Design the shaft of a 4,500 rpm servo motor, 3,000 a year. Positions are in mm behind the mounting face.

- Pinion, bore 10, back face at −19, front recess floor at −38.5; key 3 x 3 x 12
- Oil seal for 16 mm, −9.5 to −2.5
- Bearing 20 x 42 x 12, 7 to 19, held both ways
- Two balance rings, bore 22 M7, 51 to 55 and 160 to 164
- Rotor core between them, bore 22.07, with an inward tab 3.9 wide and 0.7 high
- Brake hub, bore 17, 168 to 181; key 5 x 5 x 10
- Floating bearing 15 x 35 x 11, 210 to 221, between loose spacers
- Resolver rotor, bore 12.7, 226.2 to 250.7
- Washer, then M10x1 nut, 251.7 to 256.7

The front pieces come on from the front, the rest from the rear. At peak the pinion carries 9 N m, 752 N tangential, 291 N radial and 274 N axial at −32.75, on a 12 mm radius.

Everything is pushed on from one end or the other, so the diameters fall both ways from a 24 mm collar between 19 and 51 mm. The collar stops the front bearing on one side and the first balance ring on the other. A circlip groove locks the bearing's front.

The weakest place is the foot of the 10 mm pinion seat. Bending there is 12.6 N m at peak, or 128 MPa, reversing each turn. Tempered 42CrMo4 and a 1 mm radius deal with that.

The shaft is turned from bar and ground on its seats between 60° centres at both ends. The seal's track needs hardening before grinding. All three key seats lie on one side, so they are milled in one setting. The core's key seat runs out into the 20 mm step, so that the tabs can slide in.

Seats end 0.5 mm short of the brake hub's and the rear bearing's far faces, so the tail nut clamps the pieces and not the shaft. An M4 thread in the front end retains the pinion.

The part in build123d (millimetres):

```python
"""Shaft. Its origin is in the mounting face."""

import math
from build123d import *

FRONT_L, FRAME_L, BRAKE_HOUSING_L, PLATE_T, GASKET_T = 49, 151.5, 19, 8, 0.25
FRAME_AT = FRONT_L + GASKET_T
BRAKE_HOUSING_AT = FRAME_AT + FRAME_L + GASKET_T
PLATE_AT = BRAKE_HOUSING_AT + BRAKE_HOUSING_L
REAR_AT = PLATE_AT + PLATE_T
PILOT_D = 40
NIP = 0.2  # the front bearing and the resolver's flange stand so far proud, so that their clamps bear on them first
SEAL = (16, 28, 7)
FRONT_BEARING, FRONT_BEARING_AT = (20, 42, 12), 7  # 6004, locked both ways
REAR_BEARING, REAR_BEARING_AT = (15, 35, 11), 210  # 6202, floats on a wave spring
RETAINER_AT = FRONT_BEARING_AT + FRONT_BEARING[2]
CLIP_GROOVE_D = 19
CLIP_GROOVE_W = 1.3
SHEET, SHEETS = 0.35, 300
STACK_AT, STACK_L = 55, SHEET * SHEETS
STACK_END = STACK_AT + STACK_L
CORE_SEAT_D = 22
CORE_KEY_W = 4
CORE_KEY_H = 0.7
BALANCE_T = 4
PRESS_FIT = 0.04
PINION_AT = -42
PINION_L = 23
PINION_BORE = 10
PINION_RECESS = 3.5
SHOULDER_R = 1
PINION_KEY, PINION_KEY_AT, PINION_KEYWAY = (3, 3, 12), -35, (1.8, 1.4)  # DIN 6885; depths in shaft and hub
HUB_AT = 168
HUB_L = 13
HUB_BORE = 17
HUB_KEY, HUB_KEYWAY = (5, 5, 10), (3, 2.3)  # DIN 6885; depths in shaft and hub
RESOLVER_FLANGE = 2
RESOLVER_SINK = RESOLVER_FLANGE - NIP
RESOLVER_AT = REAR_AT - RESOLVER_SINK
RESOLVER_BORE = 12.7
RESOLVER_ROTOR_L = 24.5
NUT_AT = RESOLVER_AT + RESOLVER_ROTOR_L + 1
SHAFT_AT = PINION_AT + PINION_RECESS + 0.5
SHAFT_STEPS = [(PINION_BORE + 0.02, PINION_AT + PINION_L), (SEAL[0], 2.5), (FRONT_BEARING[0] + 0.01, RETAINER_AT),
               (24, STACK_AT - BALANCE_T), (CORE_SEAT_D + PRESS_FIT, STACK_END + BALANCE_T + 0.5), (20, HUB_AT),
               (HUB_BORE - 0.02, HUB_AT + HUB_L - 0.5), (REAR_BEARING[0] + 0.01, REAR_BEARING_AT + REAR_BEARING[2] - 0.5),
               (RESOLVER_BORE - 0.02, RESOLVER_AT + RESOLVER_ROTOR_L - 3), (10, NUT_AT + 6)]
SHAFT_END_THREAD = 11
TAIL_RELIEF = (8.4, 2)
PITCH = {3: 0.5, 4: 0.7}


def tan(degrees):
    return math.tan(math.radians(degrees))


def section(points):
    """A half section through the axis, from (radius, z) corners."""
    with BuildSketch(Plane.XZ) as sketch:
        Polygon(*points, align=None)
    return sketch.sketch


def ring_section(bore, d, length, edge=0.0):
    """The half section of a ring that stands on z = 0, with its four edges chamfered."""
    with BuildSketch(Plane.XZ) as sketch:
        with Locations((bore / 2, 0)):
            Rectangle((d - bore) / 2, length, align=Align.MIN)
        if edge:
            chamfer(sketch.vertices(), edge)
    return sketch.sketch


def tap_drill_depth(size, thread):
    return thread + 3 * PITCH[size]


def tapped_hole(size, thread):
    """A blind tapped hole, from z = 0 downward, with its core hole and the drill's point."""
    core, depth = (size - PITCH[size]) / 2, tap_drill_depth(size, thread)
    with BuildPart() as hole:
        revolve(section([(0, 0), (size / 2, 0), (size / 2, -thread), (core, -thread), (core, -depth), (0, -depth - core * tan(20))]), Axis.Z)
    return hole.part


def facing_front(z):
    return Location((0, 0, z), (180, 0, 0))


def shaft_profile():
    """From the front face to the tail, with a lead-in at every step that a part is pushed over."""
    corners, start = [], SHAFT_AT
    for k, (d, end) in enumerate(SHAFT_STEPS):
        r, rises = d / 2, k == 0 or SHAFT_STEPS[k - 1][0] < d
        falls = k == len(SHAFT_STEPS) - 1 or SHAFT_STEPS[k + 1][0] < d
        corners += [(r - 0.4, start), (r, start + 0.7)] if rises else [(r, start)]
        corners += [(r, end - 0.7), (r - 0.4, end)] if falls else [(r, end)]
        start = end
    return corners


KEY_SEATS = [(PINION_KEY[0], PINION_KEY_AT + PINION_KEY[2] / 2, PINION_KEY[2], PINION_BORE / 2 - PINION_KEYWAY[0]),
             (CORE_KEY_W, STACK_AT + STACK_L / 2 + 2.5, STACK_L + 11, CORE_SEAT_D / 2 - CORE_KEY_H - 0.2),
             (HUB_KEY[0], HUB_AT + HUB_L / 2, HUB_KEY[2], HUB_BORE / 2 - HUB_KEYWAY[0])]
CENTRE_HOLE, FRONT_CENTRE = 2, 2.5  # radii of the 60 degree centres that it is turned and ground between


def make_ring(bore, d, length, edge=0.0):
    with BuildPart() as part:
        revolve(ring_section(bore, d, length, edge), Axis.Z)
    return part.part


shoulder, end, relief = SHAFT_STEPS[0][1], SHAFT_STEPS[-1][1], SHAFT_STEPS[-2][1]
with BuildPart() as part:
    revolve(section([(0, SHAFT_AT), *shaft_profile(), (CENTRE_HOLE, end), (0, end - CENTRE_HOLE / tan(30))]), Axis.Z)
    fillet(part.edges().filter_by_position(Axis.Z, shoulder - 0.01, shoulder + 0.01).sort_by(SortBy.LENGTH).filter_by(GeomType.CIRCLE)[0], SHOULDER_R)
    with Locations((0, 0, FRONT_BEARING_AT - CLIP_GROOVE_W)):
        add(make_ring(CLIP_GROOVE_D, PILOT_D, CLIP_GROOVE_W), mode=Mode.SUBTRACT)
    with Locations((0, 0, relief)):
        add(make_ring(TAIL_RELIEF[0], PILOT_D, TAIL_RELIEF[1]), mode=Mode.SUBTRACT)
    for width, middle, length, floor in KEY_SEATS:
        with BuildSketch(Plane.XZ.offset(-floor)):
            with Locations((0, middle)):
                SlotOverall(length, width, rotation=90)
        extrude(amount=-width * 2, mode=Mode.SUBTRACT)
    with Locations(facing_front(SHAFT_AT)):
        add(tapped_hole(4, SHAFT_END_THREAD), mode=Mode.SUBTRACT)
    revolve(section([(0, SHAFT_AT), (FRONT_CENTRE, SHAFT_AT), (0, SHAFT_AT + FRONT_CENTRE / tan(30))]), Axis.Z, mode=Mode.SUBTRACT)

result = part.part
```
